This is the roof and nose of a survey drone, over its satellite aerials and cooling fan. Datum: x forward, y left, z up from the ground, in mm.
- Side shells end at y = ±35, each with a tongue running 2 under the roof. Beside the four threads, from x = -47 to -5, the tongue stops; there a wall on each side shell, at y = ±35 to ±36.2 and up to z = 384, holds back the rain. The belly begins at z = 302 at the nose, and rises to z = 313 under each camera to fill the roof's notch there; the battery needs the tail free below z = 367.
- Four M3 threads at x = -41 and -11, y = ±31, z = 380; accessories mount over them.
- Aerials: 20 wide at x = 94, up to z = 404; 25 square at x = -104, up to 378. Both must see the sky.
- Fan duct 30.6 square at x = 64, gasket face at z = 387. Rain may enter only the duct.
- In the skin: range finder 20 x 9 at x = -79, lamp 20 x 4 at x = -128.5, sockets 20 x 10 at (33, ±16) with 2.4 tether holes at (33, ±7).
- Camera fairings, 21 wide, at y = ±37, z = 316, ahead of x = 105.
- 2,000 a year.

The aerials rule out metal, so the roof is a PC-ABS moulding with a 1.5 mm wall. Only the front aerial is tall, and only there does the roof rise, in a hump to about z = 419. The hump's rear slope faces up over the fan, which makes it the place for the grille: seven slots, each about 14 mm long in plan and, with their draft, 2.1 mm wide at the low end and 1.8 mm at the high end.

Rain falls through those slots as well. A square wall, 1.4 mm thick at the gasket, therefore runs from the roof down to the gasket and keeps water inside the duct. Its draft brings it to 2 mm under the top of the hump, which is more than the skin and will leave a sink mark there. The roof's long edges are rebated to lie over the side shells' tongues. The belly's rise under each camera needs a notch 21.8 mm wide. At that width all the way up, the notch would leave about 0.7 mm open round the fairing, and 1.1 mm just above the belly, in the way of water that runs down the nose. Above z = 313.3 it is therefore only 21.1 mm wide, which leaves 0.3 to 0.4 mm, and 0.7 mm at the lower end, where the fairing curves away. The roof comes down over the fairing and needs that play, but rain would still pass it. So once the roof is screwed down, a bead of neutral alkoxy silicone, which does not craze PC-ABS, is laid into the gap from outside. It runs on round the whole fairing, since the belly leaves 0.3 mm there and the side shell 0.4 mm, and down both sides of the belly's rise, where a slit of 0.2 to 0.3 mm is open as well. It must be cut whenever the roof comes off, and laid anew afterwards.

Accessories pull at the four screws. Each goes through a raised rail and a 7 mm boss that stands right on its thread's seat at z = 380, so tightening squeezes the boss and does not bend the skin. The range finder has a raised bezel and the lamp a small hood.

The model, in CadQuery:

```python
"""Top cover."""

import math
import cadquery as cq

WALL = 1.5
CORNER_R = 0.9
RIB_R = 0.6
CHIMNEY_R = 0.4  # at the outer root of the cover's chimney, where the hump leaves little room
FLANK_Y, ROOF_Z, DECK_Z, TAIL_X = 43, 381, 391, -134
SEAM_Y = 35
SEAM_Z = 302
SEAM_GAP = 0.2
NOSE = (118, 0, 386, 0, 13.5)
NOSE_CORNER = (116, SEAM_Y, ROOF_Z, 32, 11.5)
FLANK = [(0, FLANK_Y, 0, 90, 0), (0, SEAM_Y, ROOF_Z, 90, 80), (TAIL_X, SEAM_Y, 0, 132, 0), (-127, SEAM_Y, ROOF_Z, 150, 42), NOSE_CORNER]
ROOF = [(0, 0, ROOF_Z, 0, 90), (TAIL_X, 0, 367, 180, 2), (-127, 0, ROOF_Z, 180, 45), NOSE, (116, SEAM_Y, ROOF_Z, 18, 13)]
SPINE = [(0, 0, DECK_Z, 0, 90), (0, SEAM_Y - 0.5, ROOF_Z, 90, 22), (-48, SEAM_Y - 0.5, ROOF_Z + 2, 96, 45), (-124, 0, ROOF_Z, 180, 46), (117.6, 0, 386, 0, 13.5), (114.8, 34, 386, 18, 13.5)]
HUMP = [(80, 0, 419, 0, 84), (0, 29.5, DECK_Z, 90, 22), (55, 0, DECK_Z, 180, 39), (55, 17, DECK_Z, 132, 35), (117.3, 0, 386, 0, 13.5)]
RAIL_X, RAIL_Z, RAIL_SCREWS, RAIL_SCREW_Y = -26, 392, (-41, -11), 31
RAIL = [(0, 0, RAIL_Z, 0, 90), (0, 41.5, ROOF_Z, 90, 30), (RAIL_X + 28, 0, ROOF_Z, 0, 25), (RAIL_X - 28, 0, ROOF_Z, 180, 25)]
RAIL_INNER_Y, RAIL_RECESS = 25, (19, 4, 0.5)
GRILLE_X, GRILLE_LENGTH, GRILLE_SLOTS, GRILLE_PITCH, GRILLE_FRAME = 67, 14, 7, 3.6, (17, 27.5, 0.5)
PORT_X, PORT_Y, PORT_SIZE, PORT_TETHER, TETHER_D = 33, 16, (20, 10), 9, 2.4
LAP = 2
LAP_PLAY = 0.15
TOP_FINDER_X, TOP_FINDER_Z, FINDER_SIZE = -79, DECK_Z + 1.2, (20, 9)
FINDER_BODY = (18, 7)
FRONT_EYE_Y = 37
FRONT_EYE_Z = 316
EYE_NOTCH, GUARD_NOTCH = (21.1, 10), (21.8, 313.3)  # close round a camera's fairing: width, corner; wider below, for the belly's guard: width, top
BAR_X = 114
GASKET_SQUEEZED = 2
WELL = 30.6
WELL_Z = 385
PILLAR_Z = 380
FAN_X = 64
X, Y, Z = cq.Vector(1, 0, 0), cq.Vector(0, 1, 0), cq.Vector(0, 0, 1)


def way(heading, tilt=0):
    h, t = math.radians(heading), math.radians(tilt)
    return cq.Vector(math.cos(t) * math.cos(h), math.cos(t) * math.sin(h), math.sin(t))


def slope(degrees):
    return math.tan(math.radians(degrees))


def level(x, y, z, along=X):
    """A horizontal sketch plane."""
    return cq.Plane(cq.Vector(x, y, z), along, Z)


def group(pieces):
    """Several bodies on one stack."""
    return cq.Workplane().newObject([piece.val() for piece in pieces])


def post(at, along, d, length, draft=0.0):
    """A round boss or bore; it narrows by the draft as it goes."""
    at = cq.Vector(*at)
    if draft:
        return cq.Workplane(obj=cq.Solid.makeCone(d / 2, d / 2 - length * slope(draft), length, at, along))
    return cq.Workplane(obj=cq.Solid.makeCylinder(d / 2, length, at, along))


def slab(x, y, z):
    """A block between two values on each axis."""
    size = [abs(b - a) for a, b in (x, y, z)]
    return cq.Workplane("XY", origin=(min(x), min(y), min(z))).box(*size, centered=False)


def pad(plane, size, radius, length, draft=0.0):
    """A rounded rectangular pad or pocket that stands on a plane, with draft."""
    shrink = abs(length) * slope(draft)
    foot, head = [
        cq.Sketch().rect(size[0] - 2 * less, size[1] - 2 * less).vertices().fillet(max(radius - less, 0.25))
        for less in (0, shrink)
    ]
    return cq.Workplane(plane).placeSketch(foot, head.moved(cq.Location(cq.Vector(0, 0, length)))).loft(ruled=True)


def rim(plane, inside, wall, radius, length, draft=0.0):
    """A rectangular wall that stands on a plane round an opening, and thins by the draft as it rises."""
    outside = [v + 2 * wall for v in inside]
    return pad(plane, outside, radius + wall, length, draft).cut(pad(plane, inside, radius, length, -draft))


def faceted(facets, radius, inset=0.0, bounds=((-200, 200), (-80, 80), (220, 440))):
    """A convex body under its facets, with rounded edges; inset gives the room inside it."""
    body = slab(*bounds)
    for x, y, z, heading, tilt in facets:
        for side in (1, -1) if heading % 180 else (1,):
            normal = way(side * heading, tilt)
            plane = cq.Plane(cq.Vector(x, side * y, z) - normal * inset, way(side * heading + 90), normal)
            body = body.cut(cq.Workplane(plane).rect(2000, 2000).extrude(1000))

    def open_end(e):
        return any(abs(v - limit) < 1e-4 for v, limits in zip(e.Center().toTuple(), bounds) for limit in limits)

    return body.edges().filter(lambda e: not open_end(e)).fillet(max(radius - inset, 0.6))


def creases(body, where=lambda at: True):
    """The sharp inside edges of a part, of those whose middle lies where asked."""
    part, found = body.val(), []
    for edge in part.Edges():
        faces = edge.ancestors(part, "Face").Faces()
        if len(faces) != 2:
            continue
        at = edge.positionAt(0.5)
        if where(at):
            a, b = [face.normalAt(at) for face in faces]
            if math.degrees(a.getAngle(b)) > 1 and part.isInside(at + (a - b).normalized() * 0.05):
                found.append(edge)
    return body.newObject(found)


def roof_lap():
    """The inner half of a side shell's wall runs on under the cover's edge."""
    flank = faceted(FLANK, 4, WALL / 2 - LAP_PLAY, ((-200, 200), (30, 80), (250, 440)))
    edge = flank.intersect(slab((-300, 300), (SEAM_Y, 100), (200, 500))).faces("<Y").val()
    return cq.Workplane(obj=cq.Solid.extrudeLinear(edge, cq.Vector(0, -(LAP + LAP_PLAY), 0)))


def roof(inset):
    body = faceted(ROOF, 3, inset, ((-200, 200), (-SEAM_Y - 3, SEAM_Y + 3), (280, 440)))
    body = body.union(faceted(SPINE, 2.5, inset, ((-200, 200), (-80, 80), (ROOF_Z - (2.5 if inset else 1), 440))))
    body = body.union(faceted(HUMP, 5, inset, ((-200, 200), (-80, 80), (DECK_Z - (4 if inset else 3), 440))))
    if not inset:
        body = creases(body, lambda at: at.z > DECK_Z - 3).fillet(CORNER_R)  # round the hump's foot
        body = creases(body, lambda at: at.x < RAIL_X).fillet(RIB_R)  # and the spine's
    return body


def rail(side, inset):
    """One of the two accessory rails on the cover's edges."""
    body = faceted(RAIL, 2, inset, ((-200, 200), (RAIL_INNER_Y + inset, 80), (ROOF_Z - 2.5 if inset else ROOF_Z + 0.1, 440)))
    return body if side > 0 else body.mirror("XZ")


PILLARS = [(x, side * RAIL_SCREW_Y) for x in RAIL_SCREWS for side in (1, -1)]
TAIL_LAMP = (-128.5, 0, ROOF_Z - 2.5)


def tail_plane(offset):
    x, y, z = TAIL_LAMP
    return level(x, y, z + offset, Y)


def cover_notches():
    """The mouth of the battery bay, and the ways of the two front cameras; silicone seals what play is left round their fairings."""
    (width, radius), (wide, top) = EYE_NOTCH, GUARD_NOTCH
    notches = [slab((-200, -100), (-80, 80), (250, 367))]
    for side in (1, -1):
        eye = cq.Plane(cq.Vector(BAR_X, side * FRONT_EYE_Y, FRONT_EYE_Z - 15), Y, X)
        notches.append(pad(eye, (width, width + 30), radius, 30))
        notches.append(slab((BAR_X, BAR_X + 30), (side * (FRONT_EYE_Y - wide / 2), side * (FRONT_EYE_Y + wide / 2)), (275, top)))
    return notches


def cover_pins():
    """The screw holes of the rails, and the tail lamp's pocket."""
    return [post((x, y, PILLAR_Z - 1), Z, 3.7, 14, 0.6) for x, y in PILLARS] + [pad(tail_plane(-6), (20.4, 4.4), 1, 12, 0.6)]


def port_cuts(side):
    """A port's opening, the hole for its cover's tether, and the recess that lets a nail under its tab."""
    return [
        pad(level(PORT_X, side * PORT_Y, DECK_Z - WALL - 1), PORT_SIZE, 3, WALL + 2),
        post((PORT_X, side * (PORT_Y - PORT_TETHER), DECK_Z + 1), Z * -1, TETHER_D, WALL + 2),
        pad(level(PORT_X, side * (PORT_Y + PORT_SIZE[1] / 2 + 4.5), DECK_Z - 0.7), (10, 5), 2, 1.5, -10),
    ]


def chimney():
    """Leads from the grille down to the fan's well."""
    return rim(level(FAN_X, 0, WELL_Z + GASKET_SQUEEZED), (WELL, WELL), 1.4, 2.5, 40, -0.6).intersect(roof(WALL / 3))


def grille_frame():
    length, width, proud = GRILLE_FRAME
    frame = pad(level(GRILLE_X, 0, DECK_Z), (length, width), 1.5, 30, 0.6)
    return frame.intersect(faceted(HUMP, 5, -proud, ((-200, 200), (-80, 80), (DECK_Z - 3, 440))))


def make_top_cover():
    cover = roof(0).intersect(slab((-200, 200), (SEAM_GAP - SEAM_Y, SEAM_Y - SEAM_GAP), (SEAM_Z + SEAM_GAP, 440)))
    lap = roof_lap()
    cover = cover.cut(group([lap, lap.mirror("XZ")]))
    cover = cover.union(group([rail(side, 0) for side in (1, -1)]))
    cover = cover.union(pad(level(TOP_FINDER_X, 0, DECK_Z - 0.5, Y), (29, 18), 8.9, 2, 35))  # bezel of the upward range finder
    cover = cover.union(pad(tail_plane(-5.5), (29, 10), 3, 10, 8))  # hood of the tail lamp
    cover = cover.union(grille_frame())
    cover = cover.cut(group([roof(WALL), rail(1, WALL), rail(-1, WALL)]))
    cover = cover.cut(group([pad(level(RAIL_X, side * RAIL_SCREW_Y, RAIL_Z - RAIL_RECESS[2]), RAIL_RECESS[:2], 1.5, 1, -20) for side in (1, -1)]))
    cover = creases(cover, lambda at: abs(at.x - RAIL_X) < 1 and abs(at.y) < RAIL_INNER_Y + WALL + 0.1).fillet(RIB_R)
    cover = cover.union(group([post((x, y, RAIL_Z - 1), Z * -1, 7, RAIL_Z - 1 - PILLAR_Z, 1) for x, y in PILLARS]))
    cover = cover.cut(group(cover_notches() + cover_pins()))
    cover = cover.cut(group([cut for side in (1, -1) for cut in port_cuts(side)]))

    cover = cover.union(chimney())
    room = roof(WALL - 0.05).val()
    cover = creases(cover, lambda at: max(abs(at.x - FAN_X), abs(at.y)) < WELL / 2 + 0.2 and room.isInside(at)).fillet(RIB_R)
    cover = creases(cover, lambda at: 0.2 < max(abs(at.x - FAN_X), abs(at.y)) - WELL / 2 < 2.4 and at.z > DECK_Z - WALL - 0.1).fillet(CHIMNEY_R)

    finder_z = TOP_FINDER_Z - WALL
    cover = cover.cut(group([
        pad(level(TOP_FINDER_X, 0, finder_z, Y), [v + 0.2 for v in FINDER_SIZE], 4.5, 4),
        pad(level(TOP_FINDER_X, 0, finder_z + 1, Y), [v + 0.2 for v in FINDER_BODY], 3.5, -4),
    ]))
    for k in range(GRILLE_SLOTS):
        y = (k - (GRILLE_SLOTS - 1) / 2) * GRILLE_PITCH
        cover = cover.cut(pad(level(GRILLE_X, y, DECK_Z - 1), (GRILLE_LENGTH, 2.3), 0.8, 26, 0.6))
    return cover


result = make_top_cover()
```
